Design the member that closes the top of a driverless cart's chassis, carries its deck and holds a tall screen column. 150 a year.

Datum: x forward from the drive axle, y from the centre line. It rests at height 384.
- Supports below, with M5 threads: y = ±133 at x = -300, -200, -100; y = ±143 at x = -60, 60, 190, 310.
- Corner posts below: M6 screws from the deck pass through at x = ±338, y = ±233.
- Deck above, flat, with M6 screws at x = ±300, y = ±223.
- Column foot on top at x = -338: M8 bolts from below at y = ±55 and ±85, cables at y = ±22.
- Thin side panels at y = ±248 and end panels at x = ±353, held by M3 screws at x = ±158 and y = ±108. The end panels are rolled round the corners, with an inside radius of 23.
- Electronics below need access from above; their screws lie within x = 24 to 300 and y = -119 to 110.
- Load: 300 N down on the screen, 244 mm ahead of the column and 190 mm to one side; 100 kg on the deck.

One flat plate can meet all these neighbours, so I rout it from 10 mm 6061. The edge then takes the panels' M3 threads, and the M5 heads sink flush under the deck.

The column decides the rear. Its 300 × 0.244 = 73 N·m twists the strip behind the first window, so I leave that 78 mm wide. If one side took it all, the shear stress would be 3 × 73,200 / (78 × 10²) = 28 MPa. Sideways bending adds at most 300 × 190 / (78 × 10² / 6) = 44 MPa.

Elsewhere the plate needs material only over its supports and round its rim. Four windows with 15 mm corners take out about three fifths of the area, some 6 kg. The front one opens over the electronics. The ribs over the supports stay at least 34 mm wide, and the rim along the sides is 20 mm.

Two 20 mm holes pass the cables into the column.

The part in CadQuery (millimetres):

```python
"""Top frame. Here z runs up from its underside, which rests at height 384."""

import cadquery as cq

RIGHT, LEFT = -1, 1
SIDES = (RIGHT, LEFT)
PITCH = {3: 0.5, 4: 0.7, 5: 0.8, 6: 1, 8: 1.25}
CLEAR = {3: 3.4, 4: 4.5, 5: 5.5, 6: 6.6, 8: 9}
SUNK_HEAD = 2.24  # ISO 10642, times the thread
LENGTH, WIDTH, CORNER = 710, 500, 25
SKIN = 2
PLATE = 10  # all frame plates
END_X, SIDE_Y = LENGTH / 2 - SKIN, WIDTH / 2 - SKIN
WINDOW_R = 15
FRAME_Y = 128
FRAME_MID = FRAME_Y + PLATE / 2
BEARER_MID = FRAME_MID + PLATE
TOP_WINDOWS = [(-275, -40, -118, 118), (-5, 322, -122, 122), (-280, 280, 156, 228), (-280, 280, -228, -156)]
FRAME_TOP_X = (-300, -200, -100)
BEARER_TOP_X = (-60, 60, 190, 310)
POST_X, POST_Y = 338, 233
DECK_SCREW = (300, 223)
LONG_SCREW_X = 158
CROSS_SCREW_Y = 108
COLUMN_X = -LENGTH / 2
BLOCK = 30
SHELL = 2
BLOCK_X = COLUMN_X + SHELL + BLOCK / 2
UPRIGHT_Y = 70
UPRIGHT_CORES = 30
CABLE_HOLE = 20
CABLE_HOLE_Y = 22


def both(xs, y):
    """Each x, on the right and on the left."""
    return [(x, side * y) for side in SIDES for x in xs]


def grid(size, at=(0, 0)):
    """The four corners of a rectangle."""
    return [(at[0] + x, at[1] + y) for x, y in both((-size[0] / 2, size[0] / 2), size[1] / 2)]


def tap(places, d, depth):
    """A blind thread, drilled three pitches deeper."""
    return places.cboreHole(d - PITCH[d], d, depth, depth + 3 * PITCH[d])


def skin_threads(plate, faces, offset):
    """M3 threads for the skins in the edges of a plate."""
    for face in faces:
        edge = plate.faces(face).workplane(origin=(0, 0, PLATE / 2))
        plate = tap(edge.pushPoints([(-offset, 0), (offset, 0)]), 3, PLATE)
    return plate


POSTS = grid((2 * POST_X, 2 * POST_Y))
TOP_HOLES = both(FRAME_TOP_X, FRAME_MID) + both(BEARER_TOP_X, BEARER_MID)
DECK_HOLES = grid((2 * DECK_SCREW[0], 2 * DECK_SCREW[1]))
CORE_Y = [side * UPRIGHT_Y + k * UPRIGHT_CORES / 2 for side in SIDES for k in SIDES]
MAST_HOLES = [(BLOCK_X, y) for y in CORE_Y]

plate = cq.Workplane("XY").rect(2 * END_X, 2 * SIDE_Y).extrude(PLATE).edges("|Z").fillet(CORNER - 1)

for x0, x1, y0, y1 in TOP_WINDOWS:
    window = (
        cq.Workplane("XY")
        .center((x0 + x1) / 2, (y0 + y1) / 2)
        .rect(x1 - x0, y1 - y0)
        .extrude(PLATE)
        .edges("|Z")
        .fillet(WINDOW_R)
    )
    plate = plate.cut(window)

plate = (
    plate.faces(">Z")
    .workplane(origin=(0, 0, PLATE))
    .pushPoints(TOP_HOLES)
    .cskHole(CLEAR[5], SUNK_HEAD * 5, 90)
    .pushPoints(POSTS)
    .hole(CLEAR[6])
    .pushPoints(DECK_HOLES)
    .hole(6)
    .pushPoints(MAST_HOLES)
    .hole(CLEAR[8])
    .pushPoints(both([BLOCK_X], CABLE_HOLE_Y))
    .hole(CABLE_HOLE)
)

plate = skin_threads(plate, ("<Y", ">Y"), LONG_SCREW_X)
plate = skin_threads(plate, ("<X", ">X"), CROSS_SCREW_Y)

result = plate
```
